Each pallet place of a palletizing cell has a long rear stop. At its outer end a short upright block limits how far a pallet can slide out sideways. This is that block.

- It stands between two level steel plates, 8 mm thick, whose facing surfaces are 134 mm apart.
- Both plates end in a tongue 50 mm wide and 150 mm long, one above the other. The block carries the upper tongue and must not stick out past either.
- Each tongue has a 16 mm hole through it, midway across and 45 mm from its tip. The block must leave both holes open to its inside.
- A pallet, 144 mm high, that slides too far strikes the 150 mm side.
- Knocks come from loaded pallets on hand trucks, at any height of the block.
- Dry indoor hall, with dust and scraped shoes.
- 120 a year, joined for good to the plates, which are mild steel.

The block has to fill a 50 x 150 outline over 134 mm of height and take knocks on its long side. A single upright sheet would guard that side, but it would bend easily and leave the upper tongue unsupported along its other edge. A closed section supports both tongues all round.

Box section of 50 x 150 with a 3 mm wall gives that outline as bought, so the part is one piece of S235 with two square saw cuts, 134 mm apart. There is no bending and no seam to close. Its rounded corners, 6 mm outside, also leave no sharp upright edge for a pallet to catch on.

Mild steel welds directly to the plates. The finger is powder-coated together with them, so it needs no finish of its own. The holes in the tongues open into the box, so it drains after washing and vents in the oven.

CAD program (build123d, mm):

```python
"""End finger."""

from types import SimpleNamespace as Sizes
from build123d import *

GUIDE = Sizes(face=420, front=-840, back=345, high=150, wide=60, thick=4, links=(-770, 90), hole=(390, -795, 9))
END_FOOT = Sizes(thick=8, finger=(50, 150), finger_hole=(16, 45), wall=3, seat=(1522, 462), side=140, web=130, gusset=110, screws=[(1440, 360), (1440, 410)])


def box_section(wide, high, wall, plane=Plane.XY):
    with BuildSketch(plane) as sketch:
        RectangleRounded(wide, high, 2 * wall)
        RectangleRounded(wide - 2 * wall, high - 2 * wall, wall, mode=Mode.SUBTRACT)
    return sketch.sketch


with BuildPart() as finger:
    extrude(box_section(*END_FOOT.finger, END_FOOT.wall), GUIDE.high / 2 - END_FOOT.thick, both=True)

result = finger.part
```
